A wafer elevator hangs from its chamber by this plate, which may reach from y 3 to 102. It joins side plates 118.6 mm apart at y 23.6–102, by M5 screws at y 34 and 95 and 4 mm dowels at y 46 and 74, all at z 8, and carries 12 kg of unit, 5 kg of payload and a 100 N push at the feet, 352.5 mm below its underside. With x from the centre plane, y back from the unit's front and z from that underside, a vacuum flange sits at y 50, its rim 81.95 mm across at z 7–18, its neck 46 mm, with four M5 threads facing down on a 60 mm circle at 45°. Two 12 mm rods, parallel within 0.05 mm, end at z 9.5 at x ±40, y 87, a screw's upper bearing, 16 × 5 mm, lies between them, and two stop posts with M5 studs at x ±31, y 66 push up with 480 N together; a cover passes over at z 16.5, in room air, and 200 plates a year are needed.

The plate carries the unit's weight and also lines up rods, screw and flange, so I mill it from 6061-T6, 16 mm thick, 0.5 mm under the cover. The seats for rods and bearing are bored from below in one set-up, which keeps their spacing true.

An 82 mm recess, 9 mm deep, centres the flange and leaves a 7 mm floor for its screws. The push at the feet gives 100 N × 359.5 mm = 36 N m. Over screw rows 42.4 mm apart, that is 36,000 / (2 × 42.4) = 424 N a screw, which an M5 carries easily. The stop posts screw into the same floor.

The recess overlaps the bearing seat. That seat is 5 mm deep, with 0.5 mm of relief for the inner ring, so 1.5 mm of metal remains between them. The rod seats are 10 mm deep and leave 0.5 mm over each rod for differences in length; M4 set screws from the rear edge lock the rods.

CAD program (build123d, mm):

```python
"""Top plate."""

import math
from build123d import *

UP = (0, 0, 1)
DOWN = (0, 0, -1)
REAR = (0, 1, 0)
SIDES = (-1, 1)
HIGH = (Align.CENTER, Align.CENTER, Align.MAX)
PITCH = {2: 0.4, 3: 0.5, 4: 0.7, 5: 0.8, 6: 1.0}
CLEAR = {2: 2.4, 3: 3.4, 4: 4.5, 5: 5.5}
LEAD_IN = 0.4
PRESS, BEARING_PRESS = 0.02, 0.01  # interference of a dowel and of a bearing's ring
COVER_D = 110
COVER_H = 340
COVER_Z = 30
COVER_TOP = COVER_Z + COVER_H
SHEET = 1
SIDE_T, OUTER_X = 12.7, 72
INNER_X = OUTER_X - SIDE_T
FRAME_FRONT, FRAME_TOP = 3, COVER_TOP - SHEET - 0.5
BACK_T = 8
FRAME_REAR = COVER_D - BACK_T
PLATE_T, BASE_Z = 16, 62
BASE_TOP, TOP_Z = BASE_Z + PLATE_T, FRAME_TOP - PLATE_T
TOP_SCREW_Y, TOP_DOWEL_Y = (34, 95), (46, 74)
FRAME_TAP = (5, 10.5)
DOWEL_D = 4
DOWEL_HOLE_L = 10
LIFT_Y, SCREW_Y, ROD_X = 50, 87, 40
ROD_D = 12
ROD_SEAT = 8
ROD_Z, ROD_L = BASE_TOP - ROD_SEAT, 292
ROD_TOP_SEAT, ROD_LOCK_Z = ROD_Z + ROD_L + 0.5 - TOP_Z, 5
BUMPERS = [(side * 31, 66) for side in SIDES]
STOP_M = 5
TOP_BEARING = (8, 16, 5)
TOP_RELIEF = (14, 5.5)
PORT_Z = COVER_TOP + 0.5
FLANGE_D = 82
FLANGE_T = 11
FLANGE_RING = (4, 60, 45)
FLANGE_FLOOR = PORT_Z - FLANGE_T - TOP_Z
BELLOWS_OD = 46
BELLOWS_WAY_D = BELLOWS_OD + 2


def seats(points, out):
    """Places on a face, with z along its outward direction."""
    return [Plane(origin=point, z_dir=out).location for point in points]


def circle_of(pattern, z, x=0, y=0):
    count, across, start = pattern
    turns = [math.radians(start + 360 * k / count) for k in range(count)]
    return [(x + across / 2 * math.cos(turn), y + across / 2 * math.sin(turn), z) for turn in turns]


def drill(points, out, d, depth):
    with Locations(*seats(points, out)):
        Cylinder(d / 2, depth, align=HIGH, mode=Mode.SUBTRACT)


def tap(points, out, m, depth):
    """Blind threads, with the core hole three pitches deeper."""
    drill(points, out, m, depth)
    drill(points, out, m - PITCH[m], depth + 3 * PITCH[m])


def lead_in(points, out, d, size=LEAD_IN):
    """Chamfers the mouths of holes."""
    with Locations(*seats(points, out)):
        Cone(d / 2, d / 2 + size, size, align=HIGH, mode=Mode.SUBTRACT)


def fitting_bore(points, out, d, depth):
    """Reamed or bored seats, with their lead-in."""
    drill(points, out, d, depth)
    lead_in(points, out, d)


def block(x, y, z, mode=Mode.ADD):
    with Locations((sum(x) / 2, sum(y) / 2, sum(z) / 2)):
        Box(abs(x[1] - x[0]), abs(y[1] - y[0]), abs(z[1] - z[0]), mode=mode)


def end_plate(screw_y, dowel_y):
    """The plate's blank, with the threads and dowel holes that take the side plates."""
    block((-INNER_X, INNER_X), (FRAME_FRONT, FRAME_REAR), (0, PLATE_T))
    for side in SIDES:
        tap([(side * INNER_X, y, PLATE_T / 2) for y in screw_y], (side, 0, 0), *FRAME_TAP)
        fitting_bore([(side * INNER_X, y, PLATE_T / 2) for y in dowel_y], (side, 0, 0), DOWEL_D - PRESS, DOWEL_HOLE_L)


with BuildPart() as plate:
    end_plate(TOP_SCREW_Y, TOP_DOWEL_Y)
    fitting_bore([(0, LIFT_Y, PLATE_T)], UP, FLANGE_D, PLATE_T - FLANGE_FLOOR)  # centres the port flange
    drill([(0, LIFT_Y, PLATE_T)], UP, BELLOWS_WAY_D, PLATE_T)
    drill(circle_of(FLANGE_RING, 0, y=LIFT_Y), DOWN, CLEAR[5], FLANGE_FLOOR)
    drill([(x, y, 0) for x, y in BUMPERS], DOWN, STOP_M, FLANGE_FLOOR)  # M5 through
    fitting_bore([(0, SCREW_Y, 0)], DOWN, TOP_BEARING[1] - BEARING_PRESS, TOP_BEARING[2])
    drill([(0, SCREW_Y, 0)], DOWN, *TOP_RELIEF)  # clears the inner ring
    fitting_bore([(side * ROD_X, SCREW_Y, 0) for side in SIDES], DOWN, ROD_D, ROD_TOP_SEAT)
    drill([(side * ROD_X, FRAME_REAR, ROD_LOCK_Z) for side in SIDES], REAR, 4, FRAME_REAR - SCREW_Y)  # M4 into the rods' seats

result = plate.part
```
